A drone drops a 3 kg extinguishing bomb from its front crossbar, a level 25 mm tube. Datum is the tube's axis at mid-length: x right as seen from the front, y aft, z up. This part holds the mechanism.
- A 6 mm bolt slides along x at y 3, z −79. Its tip moves from x 10 to −9.
- The bomb's eye, 20 mm across and 5 mm thick, hangs on the bolt at x −2 and pulls with up to 120 N, also while swinging.
- A 14 mm wide yoke on the bolt moves from x −24.5 to −43.5.
- A 40 × 20 mm servo drives it: shaft along y at x −34, z −45, ears on the plane y −18, M3 screws at x −39 and −29, z −30.4 and −79.9.
- A guard dish is screwed on below, at z −88, by M3 screws at x −11 and 6.5, y −17.
- The next clamp begins at x 10.5.

It works in spray; 60 a year.

The bomb's weight must not reach the servo. So the bolt passes through two cheeks, 9 and 7 mm thick, on either side of a 10 mm gap for the eye. Drawn back, its tip lies 2 mm inside the left cheek, and the eye is free. Below the bolt the gap opens at 30° a side, so a swinging eye can leave.

Two holes for 4 mm dowels cross the gap above the bolt, each 12 mm from its axis. The dowels form a vee that centres the 20 mm eye on the bolt.

A third guide, 10 mm long, steadies the bolt's far end. It and the cheek leave the yoke 1.5 mm to spare at each end, so the servo never stalls.

All these bores must line up, so one block of 6061 is milled from five sides. A 6 mm wall carries the servo in a window. A slit collar, 46 mm long, grips the crossbar with one M4 screw.

The part in CadQuery (millimetres):

```python
"""Release body."""

import math
import cadquery as cq

LEAD_IN = 0.8  # chamfer at the mouth of every seat
PLAY = 0.1  # of a precision tube, drawn to h11, in its socket
PITCH = {3: 0.5, 4: 0.7, 5: 0.8, 6: 1, 8: 1.25}  # ISO metric coarse
CLEAR = {3: 3.4, 4: 4.5, 5: 5.5, 6: 6.6, 8: 9}  # ISO 273 medium
SLIT_W = 1.5
TUBE_D = 25
SMALL_BOSS_D = 32
PINCH_W, PINCH_TOP, PINCH_SCREW = 14, 27, 21.5  # ears of the slit clamps
SERVO_AT, SERVO_SEAT, CRANK_R, CRANK_SWING = (-34, -45), -18, 18, 32  # release, from the middle of the front crossbar
SERVO_HOLES = [(x, y) for x in (-34.85, 14.65) for y in (-5, 5)]  # standard 40 x 20 servo
BOLT_D = 6
BOLT_Y = 3
BOLT_Z = -79
YOKE_W = 14
RELEASE_FOOT = -88
STROKE = 2 * CRANK_R * math.sin(math.radians(CRANK_SWING))
YOKE_X, OVERTRAVEL = SERVO_AT[0] + STROKE / 2, 1.5  # the yoke has that much to spare at each end, so that the servo never stalls
HANGER_X = -2
HANGER_EYE = 20
JAW_GAP = 10
JAW_FLARE = 30
SEAT_PIN = 4
SEAT_HOLE = 3.97
SEAT_PINS = [(BOLT_Y + s * (HANGER_EYE + SEAT_PIN) / 8**0.5, BOLT_Z + (HANGER_EYE + SEAT_PIN) / 8**0.5) for s in (-1, 1)]
BOLT_TIP = 10
DISH_SCREWS = [(-11, -17), (6.5, -17)]


def block(x, y, z):
    """A box between two x, two y and two z."""
    return cq.Workplane(origin=(x[0], y[0], z[0])).box(x[1] - x[0], y[1] - y[0], z[1] - z[0], centered=False)


def pinch_ring(x, length):
    """Slit collar for a 25 tube along x, its ears up; square below its middle."""
    r = SMALL_BOSS_D / 2
    w = PINCH_W / 2
    angle = math.acos(w / r)
    foot = r * math.sin(angle)
    u, v = r * math.cos(angle / 2), r * math.sin(angle / 2)
    return (
        cq.Workplane("YZ", origin=(x, 0, 0))
        .moveTo(-r, -r)
        .lineTo(r, -r)
        .lineTo(r, 0)
        .threePointArc((u, v), (w, foot))
        .lineTo(w, PINCH_TOP)
        .lineTo(-w, PINCH_TOP)
        .lineTo(-w, foot)
        .threePointArc((-u, v), (-r, 0))
        .close()
        .extrude(length)
        .edges("|X")
        .edges(cq.selectors.BoxSelector((x - 1, -r, 10), (x + length + 1, r, r)))
        .fillet(4.2)
    )


def pinch(body, x, length):
    """Bore, slit and screw of such a collar."""
    end, middle = x + length, x + length / 2
    r = (TUBE_D + PLAY) / 2
    bore = (
        cq.Workplane("XY")
        .polyline([(x, 0), (x, r + LEAD_IN), (x + LEAD_IN, r), (end - LEAD_IN, r), (end, r + LEAD_IN), (end, 0)])
        .close()
        .revolve(360, (0, 0), (1, 0))
    )
    screw = cq.Workplane("XZ", origin=(middle, PINCH_W / 2, PINCH_SCREW))
    return (
        body.cut(bore)
        .cut(block((x, end), (-SLIT_W / 2, SLIT_W / 2), (10, 30)))
        .cut(screw.circle(4 / 2).extrude(PINCH_W))
        .cut(screw.circle(CLEAR[4] / 2).extrude(PINCH_W / 2))
    )


left, right, back, top, jaws = -62, BOLT_TIP, SERVO_SEAT - 6, BOLT_Z + 7, 14

body = (
    pinch_ring(-36, 46)
    .union(block((left, right), (back, SERVO_SEAT), (RELEASE_FOOT, -17)))
    .union(block((-36, right), (back, 0), (-20, -6)))
    .union(block((left, YOKE_X - STROKE - YOKE_W / 2 - OVERTRAVEL), (SERVO_SEAT, BOLT_Y + 7), (RELEASE_FOOT, top)))  # guide of the bolt's heel
    .union(block((YOKE_X + YOKE_W / 2 + OVERTRAVEL, right), (SERVO_SEAT, BOLT_Y + jaws), (RELEASE_FOOT, BOLT_Z + jaws)))
)

mouth = JAW_GAP / 2 + (BOLT_Z - RELEASE_FOOT) * math.tan(math.radians(JAW_FLARE))
half = [(mouth, RELEASE_FOOT), (JAW_GAP / 2, BOLT_Z), (JAW_GAP / 2, BOLT_Z + jaws)]
gap = (
    cq.Workplane("XZ", origin=(HANGER_X, BOLT_Y + jaws + 1, 0))
    .polyline([*half, *[(-u, v) for u, v in half[::-1]]])
    .close()
    .extrude(2 * (jaws + 1))
)
body = body.cut(gap)
body = body.cut(cq.Workplane("YZ", origin=(right, 0, 0)).pushPoints(SEAT_PINS).circle(SEAT_HOLE / 2).extrude(-2 * jaws))
body = pinch(body, -36, 46)

servo = (
    cq.Workplane("XZ", origin=(SERVO_AT[0], 0, SERVO_AT[1] - 10.1))
    .rect(21.6, 42)
    .extrude(-back)
    .edges("|Y")
    .fillet(2.2)
)
servo_screws = (
    cq.Workplane("XZ", origin=(SERVO_AT[0], SERVO_SEAT, SERVO_AT[1]))
    .pushPoints([(y, x) for x, y in SERVO_HOLES])
    .circle(3 / 2)
    .extrude(6)
)
bolt = cq.Workplane("YZ", origin=(left, BOLT_Y, BOLT_Z)).circle((BOLT_D + 0.1) / 2).extrude(right - left)
body = body.cut(servo).cut(servo_screws).cut(bolt)

# Blind threads, with the core hole running on below them.
dish_screws = cq.Workplane("XY", origin=(0, 0, RELEASE_FOOT)).pushPoints(DISH_SCREWS)
body = body.cut(dish_screws.circle(3 / 2).extrude(8))
body = body.cut(dish_screws.circle((3 - PITCH[3]) / 2).extrude(8 + 2 * PITCH[3]))

result = body
```
